- This crank turns a reducer shaft's half turn into 100 mm of lift for a manipulator's beam.
- Shaft: 25 mm, nose 24 mm long in front of a 32 mm collar, with a parallel key 8 × 7 × 20.
- It drives a bought cam follower, 50 mm from the shaft's axis: roller 30 × 14 in front, stud 12 mm and 25 long with M12 × 1.5 thread, nut 10.8 high.
- Axial room, from the collar's front face: a fixed plate 3 mm behind, a moving carriage 26 mm in front. Only the roller may enter the carriage.
- Torque: from zero to 23 N m and back in each stroke; the drive can give 180 N m in a jam.
- It must go on and come off by hand tools on the machine.
- Oil mist; 60 a year.

The room in front of the collar allows 26 mm; I make the crank 24 mm thick and keep 2 mm to the carriage. It is milled from C45 flat bar, with a 28 mm hub radius tapering to 15 mm round the follower.

The follower's stud sits in a reamed 12 mm hole, 14 mm long. Behind it the crank is stepped back by 10 mm for the nut; nut and stud then stand out by only 1 mm of the 3 mm available.

A plain keyed bore would let the crank work on its key as the torque comes and goes. The hub is therefore slit and drawn tight by an M8 screw across an ear, and still slides on by hand when the screw is loose. In work the key alone would see 23 / 0.0125 = 1.84 kN on 12 × 3 mm, 51 MPa. At 180 N m that becomes 400 MPa, so the clamp must carry a good share; this needs a slip test.

CAD program (CadQuery, mm):

```python
"""Lift crank. It slides onto shaft and key by hand, and its slit hub is then drawn tight."""

from math import asin, cos, sin
import cadquery as cq

LIFT_THROW = 50
LIFT_SHAFT_D = 25
LIFT_CRANK_T = 24
LIFT_HUB_R = 28
LIFT_PIN_R = 15
LIFT_EAR, LIFT_CLAMP_AT, SLIT_W = 32, 21, 2  # from the shaft's axis to the ear's end and to its screw; width of the slit
KEY_W = 8
KEYWAY_OVER = 3.3
STUD_D = 12
STUD_SEAT = 14
CLEARANCE = {3: 3.4, 4: 4.5, 5: 5.5, 6: 6.6, 8: 9, 10: 11, 12: 13.5}
HEAD = {3: 5.5, 4: 7, 5: 8.5, 6: 10, 8: 13, 10: 16, 12: 18}
LEAD_IN = 0.5

LIFT_KEYWAY, LIFT_STEP = LIFT_SHAFT_D / 2 + KEYWAY_OVER, 34


def lift_crank_blank():
    lean = asin((LIFT_HUB_R - LIFT_PIN_R) / LIFT_THROW)
    pin_x, pin_y = LIFT_PIN_R * cos(lean), -LIFT_THROW - LIFT_PIN_R * sin(lean)
    hub_x, hub_y = LIFT_HUB_R * cos(lean), -LIFT_HUB_R * sin(lean)
    return (
        cq.Workplane("XY")
        .moveTo(pin_x, pin_y)
        .lineTo(hub_x, hub_y)
        .tangentArcPoint((LIFT_HUB_R, 0), relative=False)
        .lineTo(LIFT_HUB_R, LIFT_EAR)
        .lineTo(-LIFT_HUB_R, LIFT_EAR)
        .lineTo(-LIFT_HUB_R, 0)
        .tangentArcPoint((-hub_x, hub_y), relative=False)
        .lineTo(-pin_x, pin_y)
        .threePointArc((0, -LIFT_THROW - LIFT_PIN_R), (pin_x, pin_y))
        .close()
        .extrude(LIFT_CRANK_T)
        .edges("|Z").edges(">Y").fillet(3)
    )


step = cq.Workplane("XY", origin=(0, -LIFT_STEP - LIFT_THROW, 0)).box(
    2 * LIFT_HUB_R, LIFT_THROW, LIFT_CRANK_T - STUD_SEAT, centered=(True, False, False)
)
keyway = cq.Workplane("XY", origin=(0, -LIFT_KEYWAY, 0)).box(
    KEY_W, LIFT_KEYWAY, LIFT_CRANK_T, centered=(True, False, False)
)
slit = cq.Workplane("XY").box(SLIT_W, LIFT_EAR, LIFT_CRANK_T, centered=(True, False, False))

crank = lift_crank_blank().cut(step)  # room for the follower's nut

# bore, with a lead-in at both ends
crank = (
    crank.faces(">Z").workplane(origin=(0, 0, LIFT_CRANK_T))
    .hole(LIFT_SHAFT_D)
    .edges("%CIRCLE").filter(lambda e: abs(e.radius() - LIFT_SHAFT_D / 2) < 1e-4)
    .chamfer(LEAD_IN)
)

# follower
crank = (
    crank.faces(">Z").workplane(origin=(0, -LIFT_THROW, LIFT_CRANK_T))
    .hole(STUD_D)
    .faces(">Z").edges("%CIRCLE").filter(lambda e: abs(e.radius() - STUD_D / 2) < 1e-4)
    .chamfer(LEAD_IN)
)

crank = crank.cut(keyway).cut(slit)

# clamp screw and clamp thread
crank = (
    crank.faces("<X").workplane(origin=(-LIFT_HUB_R, LIFT_CLAMP_AT, LIFT_CRANK_T / 2))
    .cboreHole(CLEARANCE[8], HEAD[8] + 1, 9, LIFT_HUB_R)
    .faces(">X").workplane(origin=(LIFT_HUB_R, LIFT_CLAMP_AT, LIFT_CRANK_T / 2))
    .hole(8, LIFT_HUB_R)
)

result = crank
```
